Slag from a laser cutting table falls into eight drawers, which roll on the floor on fixed castors and are pushed in from the left. This part hangs between neighbouring drawers and keeps them straight.

1. Datum: z = 0 is the underside of a steel cross tube, 100 wide and with corners rounded to 13, with its middle at y = 0; x = 0 is the right end of a closed drawer. The tube runs from x = -1716 to 76.
2. Closed drawers are 1640 long. Their sides stand at y = ±95.
3. Each drawer's rim juts 22 from its side toward this part, at z = -50 to -48. The drawer's floor is at z = -158. These heights hold with the machine's feet at mid-range; levelling moves the tube up or down by as much as 20, while the drawers stay on the floor.
4. A stop plate will be welded across the part's right end at x = 0.
5. A drawer may arrive 25 mm out of line, pushed by hand with about 300 N.
6. Hot slag and dust; hands reach in at the left.
7. 540 a year.

The drawers need a long, smooth guide on both sides of each tube, so one folded hat section serves two drawers. It is laser-cut and bent from 2 mm S235, which welds straight to the tube.

The top is 80 wide, and bears on the tube's underside, which is flat for 74 between its rounded corners. A weld runs along each side, in the groove between the tube's corner and the part's bend. The walls drop 80 mm, and lips 50 wide turn outward at the bottom. They end at y = ±90, 5 mm from the drawers' sides. The lips' upper faces lie at z = -78, so at mid-range the rims pass 28 mm above them and the lips touch only the flat sides. The levelling needs this depth: with the tube 20 mm up, the rims still pass 8 mm above the lips. With walls of 70 mm, the rims' undersides would then lie 2 mm below the lips' upper faces, and strike the lips.

It is 1680 long, 40 more than a drawer, and ends flush at the right for the stop plate. At the left end each lip is cut back by 28 mm, tapering out over 150. A drawer then has 33 mm of room at its side as it enters, more than the 25 asked for.

Cut edges are broken by 0.3 mm for the hands.

The model, in build123d:

```python
"""Drawer runner."""

from functools import cache
from itertools import pairwise
from build123d import *

SHEET = 2
BEND_R = 2
EDGE_BREAK = 0.3  # of the cut edges that a hand meets
RUNNER_W, RUNNER_LIP, RUNNER_H, RUNNER_L, RUNNER_LEAD_IN = 80, 50, 80, 1680, (150, 28)  # the height keeps the lips under the drawers' rims at any levelling
DOWN = (0, 0, -1)
SIDES = (-1, 1)


def break_edges(sheet, t, size, round_holes=False):
    """Chamfers a sheet's outline and openings on both sides; round holes stay sharp for clinch nuts and studs, unless asked for. With no size the sheet stays as it is cut."""
    if size:
        narrow = lambda face: 2 * face.area < t * sum(edge.length for edge in face.edges())
        cut = {edge for face in sheet.faces() if narrow(face) for edge in face.edges() if round_holes or not edge.is_closed}
        chamfer([edge for face in sheet.faces() if not narrow(face) for edge in face.edges() if edge in cut], size)


def corner(sketch, point):
    return sketch.vertices().sort_by_distance((*point, 0))[0]


def outline(points, plane=Plane.XY):
    """A closed outline; a third number rounds that corner."""
    with BuildSketch(plane) as sketch:
        Polygon(*[p[:2] for p in points], align=None)
        for p in points:
            if len(p) > 2:
                fillet(corner(sketch, p[:2]), p[2])
    return sketch.sketch


def folded(points, plane, t=SHEET, r=BEND_R):
    """The section of a folded sheet. The points are the corners of one face, and the metal lies to their left; a third number is that bend's inside radius."""
    line = [Vector(*p[:2]) for p in points]
    left = [Vector(-(b - a).Y, (b - a).X).normalized() for a, b in pairwise(line)]
    near, far = [], []
    for k, p in enumerate(line):
        a, b = left[max(k - 1, 0)], left[min(k, len(left) - 1)]
        q = p + (a + b) * (t / (1 + a.dot(b)))
        inside = points[k][2] if len(points[k]) > 2 else r
        radii = [(), ()] if k in (0, len(left)) else [(inside + t,), (inside,)][:: 1 if a.cross(b).Z > 0 else -1]
        near.append((p.X, p.Y, *radii[0]))
        far.append((q.X, q.Y, *radii[1]))
    return outline(near + far[::-1], plane)


@cache
def make_drawer_runner(edge_break=EDGE_BREAK):
    """Its lips taper at the left end, and lead the drawers in. Built about the middle of its length: x = 0 here is x = -840 in the brief."""
    with BuildPart() as part:
        w, lip, low, end = RUNNER_W / 2, RUNNER_W / 2 + RUNNER_LIP, SHEET - RUNNER_H, -RUNNER_L / 2
        extrude(folded([(lip, low), (w, low), (w, 0), (-w, 0), (-w, low), (-lip, low)], Plane.YZ), RUNNER_L / 2, both=True)
        for s in SIDES:
            extrude(outline([(end, s * lip), (end + RUNNER_LEAD_IN[0], s * lip), (end, s * (lip - RUNNER_LEAD_IN[1]))]), RUNNER_H, dir=DOWN, mode=Mode.SUBTRACT)
        break_edges(part, SHEET, edge_break)
    return part.part


result = make_drawer_runner()
```
